This swinging arm carries a robot vacuum's left drive wheel, motor and gears; 200,000 a year, in dust.

Positions are (forward, up) from the wheel axle; depth is outboard from a plane 1 mm outside the 70 × 20 tyre.

- Pivot: 4 mm pin at (62, −13), between housing walls at depths −48.5 and 16.5.
- Motor: inboard at (57.7, 6.1), 10 mm boss, two M2.5 screws 16 apart.
- Gears: depth 2.2 to 11.6, up to 36 mm across, on 2 mm pins 22 and 43 mm along the line from axle to motor. A screwed cover closes them. Its spigot, 6.65 across and 3 long, fills the outboard end of the arm's pivot tube and runs on the pin; its ear holds the outboard tip of the spring's anchor.
- Axle: two bushes, 10 outside, 6 long. The wheel's hub is hollow on the arm's side, 58 across; its own boss ends at depth −14.3.
- Spring: pulls back with 11.7 N at (70, 31.5), depth 7.
- Stops: up, the housing's roof, 24.5 above the axle. Down, after 25 degrees, a block that meets the spring's anchor at depth −4 to −1.5; a wheel that snaps out strikes it with an estimated 130 N. A switch follows at −12.

The wheel bears 19 N.

One ABS moulding does the work of arm, gearbox and motor mount, which keeps all gear centres in one tool. The mould opens along the axle, so gear tub, seats and pegs all point that way.

The tub is 11.8 mm deep with 2 mm walls. A boss reaches 14 mm inboard, into the wheel, and puts the inner bush at depth −11, the tyre's middle plane. The wheel load thus doesn't overhang. Six crush ribs grip each bush.

The pivot tube is 60 mm long, which holds the wheel upright against side loads.

A flat finger, 3 mm thick, rises to the spring's anchor and widens from 6.4 to 17 mm at its root. Its peg, 4 mm across save where the stop strikes it, takes the spring outboard, and the lower stop and switch inboard. At 130 N the finger bends in its plane with about 19 MPa; the twist from the offset stop comes on top and needs a test. From the finger to depth −5 the peg is 6 mm across, for that blow: struck at the block's middle, 2.75 mm from the finger, a 4 mm root would bend with about 55 MPa, and ABS yields at about 40; the 6 mm root bends with about 16. The thicker peg would meet the block about 1.3 degrees early, so the housing's designer is asked to move the block back 1 mm, which keeps the 25 degrees, and to leave the switch where it is: it meets the 4 mm part. The model below leaves out the housing with its block. A small pad above the axle meets the roof.

The part in CadQuery (millimetres):

```python
"""Left wheel arm, drawn as the right one and mirrored.

x is forward, y to the left and z up, from the floor under the robot's centre: the wheel axle lies at x = 0, z = 35, and depth 0 at y = 126.
"""

import math
import cadquery as cq


def polar(radius, angle, centre=(0, 0)):
    return centre[0] + radius * math.cos(math.radians(angle)), centre[1] + radius * math.sin(math.radians(angle))


SIDES = LEFT, RIGHT = 1, -1
WALL = 2
DRAFT = 0.6
SHALLOW = 3  # walls no deeper than this go without draft
INSIDE_R = WALL / 2
PLAY = 0.2  # running fits between mouldings
CRUSH = 0.2
SMALL_BOSS_D = 5
SMALL_PILOT_D = 1.75
FLOOR_Z = 19  # underside of the robot's chassis
WHEEL_R = 35
AXLE = (0, WHEEL_R)
ARM_Y = 126
ARM_SLOPE = 6
ARM_PIVOT = (62, 22)
PIVOT_D = 4
PIVOT_BORE = 6.8
PIVOT_TUBE_D = 10.4
WHEEL_STAGES = ((0.8, 43, 12), (0.7, 48, 12), (0.5, 48, 12))  # module, wheel, pinion, from the axle to the motor
CASE_DEPTH = 11.8
GEAR_PIN_D, GEAR_PIN_L, GEAR_PIN_FLOOR = 2, 13.8, 0.7  # needle rollers, 0.2 shorter at the least, lie captive in blind holes
SLOW_PIN_L = 15.8  # the slow gear's pin bears most, and reaches into a boss behind the arm
ARM_LUGS, MOTOR_TURN = ((0, 135), (1, -70), (-1, 86)), 110  # cover screws: gear and angle
FINGER, FINGER_D = (70, 66.5), 4
FINGER_T, FINGER_R, FINGER_ROOT, FINGER_ROOT_R = 3, 3.2, (64, 47), 8.5
STOP_PEG_D, STOP_PEG_END = 6, -5  # the peg is thicker where the lower stop strikes it, and thins before the switch
BUSH_D, BUSH_L, AXLE_BOSS_L = 10, 6, 14
HOUSING_NOOK = (33.5, 75.5)
HOUSING_Z = (FLOOR_Z - WALL, 61.5)
DROP_SWITCH_Y = 114
MOTOR_BOSS_D = 10
MOTOR_SCREW = 8
MOTOR_SEAT = WALL + 0.4


def train(start, slope, stages):
    """The centres of a gear train that runs in a line, from its output to its motor."""
    centres = [start]
    for module, wheel, pinion in stages:
        centres.append(polar(module * (wheel + pinion) / 2, slope, centres[-1]))
    return centres


def lean(height):
    """What the draft takes off one side over that height."""
    return height * math.tan(math.radians(DRAFT))


WHEEL_TRAIN = train(AXLE, ARM_SLOPE, WHEEL_STAGES)
SLOW_PIN_FLOOR = GEAR_PIN_FLOOR + GEAR_PIN_L - SLOW_PIN_L


def oblong(x0, x1, y0, y1):
    return cq.Sketch().push([((x0 + x1) / 2, (y0 + y1) / 2)]).rect(abs(x1 - x0), abs(y1 - y0))


def circles(d, points):
    return cq.Sketch().push(points).circle(d / 2)


def wrap(*rounds):
    """The outline of a band drawn tight round circles (centre, radius), given anticlockwise."""
    normals = []
    for (a, ra), (b, rb) in zip(rounds, rounds[1:] + rounds[:1]):
        normals.append(math.degrees(math.atan2(b[1] - a[1], b[0] - a[0]) - math.acos((ra - rb) / math.dist(a, b))))
    sketch = cq.Sketch()
    for k, (centre, r) in enumerate(rounds):
        turn, (ahead, ahead_r) = (normals[k] - normals[k - 1]) % 360, rounds[(k + 1) % len(rounds)]
        sketch = sketch.arc(*[polar(r, normals[k - 1] + turn * f, centre) for f in (0, 0.5, 1)])
        sketch = sketch.segment(polar(r, normals[k], centre), polar(ahead_r, normals[k], ahead))
    return sketch.assemble()


def bar(a, b, width):
    return wrap((a, width / 2), (b, width / 2))


def pad(sketch, start, end):
    """Extrudes a sketch from one level to another; a deep one narrows on its way by the draft."""
    taper = DRAFT if abs(end - start) > SHALLOW + 0.01 else 0
    return cq.Workplane("XY", origin=(0, 0, start)).placeSketch(sketch).extrude(end - start, taper=taper)


def crush_ribs(inner, outer, start, end, at):
    half = math.degrees(max(0.5, inner / 17) / inner)
    ribs = cq.Workplane("XY", origin=(0, 0, start))
    for a in range(30, 360, 60):
        ribs = (
            ribs.moveTo(*polar(outer, a - half, at))
            .threePointArc(polar(outer, a, at), polar(outer, a + half, at))
            .lineTo(*polar(inner, a + half, at))
            .threePointArc(polar(inner, a, at), polar(inner, a - half, at))
            .close()
        )
    return ribs.extrude(end - start)


def ribbed_seat(body, d, mouth, floor, at, rib=0.25):
    """A drafted bore that grips a bush or a bearing with six ribs; each has a lead-in, and a straight land at the floor."""
    way, r = math.copysign(1, floor - mouth), d / 2
    knee = mouth + way * 0.5
    lead_in = (
        cq.Workplane("XZ", origin=(at[0], at[1], 0))
        .polyline([
            (0, mouth),
            (r + 0.5, mouth),
            (r + lean(abs(floor - knee) - SHALLOW), knee),
            (r - lean(SHALLOW), floor),
            (0, floor),
        ])
        .close()
        .revolve(360, (0, 0, 0), (0, 1, 0))
    )
    return (
        body.cut(pad(circles(d + 2 * rib, [at]), mouth, floor))
        .union(crush_ribs(r, r + 0.6, floor, mouth, at))
        .cut(lead_in)
    )


CASE_RADII = {
    0: WHEEL_STAGES[0][0] * (WHEEL_STAGES[0][1] / 2 + 0.65) + 0.9,
    1: WHEEL_STAGES[1][0] * (WHEEL_STAGES[1][1] / 2 + 0.65) + 0.9,
    -1: MOTOR_SCREW + 4,
}


def case_outline(grow):
    return wrap(*[(WHEEL_TRAIN[k], CASE_RADII[k] + grow) for k in (0, 1, -1, 1)])


def gear_case(body):
    """The tub of a gear train, with its motor's seat and its pins' holes."""
    screws = [polar(CASE_RADII[k] + WALL + 1, angle, WHEEL_TRAIN[k]) for k, angle in ARM_LUGS]
    motor_screws = [polar(side * MOTOR_SCREW, MOTOR_TURN, WHEEL_TRAIN[-1]) for side in SIDES]
    hollow = pad(case_outline(0), CASE_DEPTH, WALL).faces("<Z").edges().fillet(INSIDE_R)
    return (
        body.union(pad(case_outline(WALL), 0, CASE_DEPTH))
        .union(pad(circles(SMALL_BOSS_D + 0.2, screws), 0, CASE_DEPTH))
        .cut(hollow)
        .cut(pad(circles(SMALL_PILOT_D, screws), CASE_DEPTH, 4))
        .union(pad(circles(5, motor_screws), WALL, MOTOR_SEAT))
        .cut(pad(circles(MOTOR_BOSS_D + 0.1, WHEEL_TRAIN[-1:]), MOTOR_SEAT, 0))
        .cut(pad(circles(2.8, motor_screws), MOTOR_SEAT, 0))
        .cut(pad(circles(GEAR_PIN_D + 0.04, WHEEL_TRAIN[1:-1]), WALL, GEAR_PIN_FLOOR))
    )


def make_right_wheel_arm():
    tube_end = HOUSING_NOOK[1] + WALL + 0.3 - ARM_Y
    # pivot lug, and the pad of the upper stop
    arm = pad(bar(ARM_PIVOT, polar(5, 100, ARM_PIVOT), PIVOT_TUBE_D), 0, CASE_DEPTH)
    arm = arm.union(pad(oblong(-1.2, 1.2, WHEEL_R + 18, HOUSING_Z[1] - WALL), 0, CASE_DEPTH))
    arm = arm.union(pad(wrap((FINGER, FINGER_R), (FINGER_ROOT, FINGER_ROOT_R)), 0, FINGER_T))
    arm = gear_case(arm)
    arm = arm.union(pad(circles(GEAR_PIN_D + 4, WHEEL_TRAIN[1:2]), 0, SLOW_PIN_FLOOR - 1.2))
    arm = arm.cut(pad(circles(GEAR_PIN_D + 0.08, WHEEL_TRAIN[1:2]), WALL, SLOW_PIN_FLOOR))
    # the finger's peg takes the spring on one side, and meets the lower stop and the switch on the other
    arm = (
        arm.union(pad(circles(FINGER_D + 0.1, [FINGER]), WALL, CASE_DEPTH + WALL))
        .union(pad(circles(FINGER_D + 0.05, [FINGER]), 0, DROP_SWITCH_Y - 6.5 - ARM_Y))
        .union(pad(circles(STOP_PEG_D + 0.05, [FINGER]), 0, STOP_PEG_END))
    )
    # pivot tube
    arm = (
        arm.union(pad(circles(PIVOT_TUBE_D, [ARM_PIVOT]), 0, tube_end))
        .cut(pad(circles(PIVOT_BORE, [ARM_PIVOT]), CASE_DEPTH, tube_end + SHALLOW))
        .cut(pad(circles(PIVOT_D + PLAY, [ARM_PIVOT]), tube_end + SHALLOW, tube_end))
    )
    # axle boss with two bush seats
    arm = arm.union(pad(circles(BUSH_D + 4.2, [AXLE]), 0, -AXLE_BOSS_L))
    arm = (
        arm.edges()
        .filter(lambda e: e.IsClosed() and abs(e.Center().z) < 0.001 and e.Center().x < WHEEL_TRAIN[2][0] - 1)
        .fillet(INSIDE_R)
    )
    arm = arm.cut(pad(circles(BUSH_D - 2, [AXLE]), WALL, -AXLE_BOSS_L))
    arm = ribbed_seat(arm, BUSH_D - CRUSH, WALL, WALL - BUSH_L, AXLE)
    arm = ribbed_seat(arm, BUSH_D - CRUSH, -AXLE_BOSS_L, BUSH_L - AXLE_BOSS_L, AXLE)
    return arm.rotate((0, 0, 0), (1, 0, 0), 90).translate((0, -ARM_Y, 0))


part = make_right_wheel_arm()

result = part.mirror("XZ")
```
